We need the foot that carries a garden fire bowl, 400 a year. Heights are from the ground, radii from the bowl's axis.

- The bowl's floor is flat out to radius 170 mm, and its underside lies at 105 mm. Six 8 mm rivets on a 150 mm circle hold it, in 8.4 mm holes.
- A loose strainer, 76 mm across and 3 mm thick, lies on top of your part at the centre. Rain comes through it and must get away, on paving and on turf.
- Allow 100 kg on top, with wood and grit.
- With a pot hung, the centre of gravity is about 580 mm up, and a loaded grill can shift it 30 mm sideways. It must not tip on a 10 degree slope.

It stays outdoors all year and gets hot at the top.

Tipping sets the least foot radius: 580 × tan 10° + 30 = 132 mm. The flat floor asks for more, since support out to 170 mm keeps the bowl from rocking. From there the side widens all the way down, so the part can be spun upside down over a former, and the foot ends at radius 212 mm.

It is 3 mm DC01 sheet, drilled after spinning and painted before riveting, so that the hidden lap is coated too. Two small steps near the ground stiffen the open edge. Bends have a 6 mm radius on the inner face.

The top has a 60 mm opening, which leaves the 76 mm strainer a ledge of 8 mm all round. Two 5 mm holes, centred 4.5 mm up, let water out on paving. Three 16 mm holes at 55 mm stay open when the foot sinks into turf.

The part in CadQuery (millimetres):

```python
"""Pedestal."""

import math

import cadquery as cq

SHEET = 3
RIVET_HOLE = 8.4
FLOOR_RIVETS, FLOOR_PCD = 6, 150
PEDESTAL_H = 105  # to its flat top
PEDESTAL_SIDE = [(175, PEDESTAL_H - SHEET), (185, 36), (196, 33), (197, 18), (208, 15), (209, 0)]  # inside corners: radius, height
PEDESTAL_BEND = 6
DRAIN_D = 60
WEEP_D, WEEP_Z, WEEP_ANGLES = 5, 4.5, (60, 120)  # let the rain out on paving
VENT_D, VENT_Z, VENT_ANGLES = 16, 55, (30, 90, 150)  # stay open above turf and ash


def spun_shell(inside, outside):
    """A shell about z between two lines of radius and height."""
    profile = cq.Workplane("XZ").moveTo(*outside[0])
    for line in (inside, outside[::-1]):
        profile = profile.lineTo(*line[0])
        for i in range(1, len(line) - 1, 3):
            profile = profile.lineTo(*line[i]).threePointArc(line[i + 1], line[i + 2])
        profile = profile.lineTo(*line[-1])
    return profile.close().revolve(360, (0, 0, 0), (0, 1, 0))


def pedestal_line(offset=0):
    """Start, then the start, middle and end of each bend, then end."""
    corners = [cq.Vector(*p) for p in [(DRAIN_D / 2, PEDESTAL_H - SHEET), *PEDESTAL_SIDE]]
    ways = [(b - a).normalized() for a, b in zip(corners, corners[1:])]
    normals = [cq.Vector(-way.y, way.x) for way in ways]
    points = [corners[0] + normals[0] * offset]
    for i, corner in enumerate(corners[1:-1]):
        before, after = ways[i], ways[i + 1]
        turn = math.copysign(1, before.cross(after).z)
        setback = PEDESTAL_BEND * math.tan(before.getAngle(after) / 2)
        start = corner - before * setback
        end = corner + after * setback
        centre = start + normals[i] * (turn * PEDESTAL_BEND)
        middle = (normals[i] + normals[i + 1]).normalized()
        points += [
            start + normals[i] * offset,
            centre + middle * (offset - turn * PEDESTAL_BEND),
            end + normals[i + 1] * offset,
        ]
    points.append(corners[-1] + normals[-1] * offset)
    return [(p.x, p.y) for p in points]


pedestal = spun_shell(pedestal_line(), pedestal_line(SHEET))

floor_holes = (
    cq.Workplane("XY", origin=(0, 0, PEDESTAL_H))
    .polarArray(FLOOR_PCD / 2, 0, 360, FLOOR_RIVETS)
    .circle(RIVET_HOLE / 2)
    .extrude(-2 * SHEET)
)
pedestal = pedestal.cut(floor_holes)

weep_hole = (
    cq.Workplane("YZ", origin=(PEDESTAL_SIDE[-1][0] + SHEET, 0, WEEP_Z))
    .circle(WEEP_D / 2)
    .extrude(2 * SHEET, both=True)
)
for angle in WEEP_ANGLES:
    pedestal = pedestal.cut(weep_hole.rotate((0, 0, 0), (0, 0, 1), angle))

vent_hole = (
    cq.Workplane("YZ", origin=(PEDESTAL_SIDE[1][0] + SHEET, 0, VENT_Z))
    .circle(VENT_D / 2)
    .extrude(-4 * SHEET)
)
for angle in VENT_ANGLES:
    pedestal = pedestal.cut(vent_hole.rotate((0, 0, 0), (0, 0, 1), angle))

result = pedestal
```
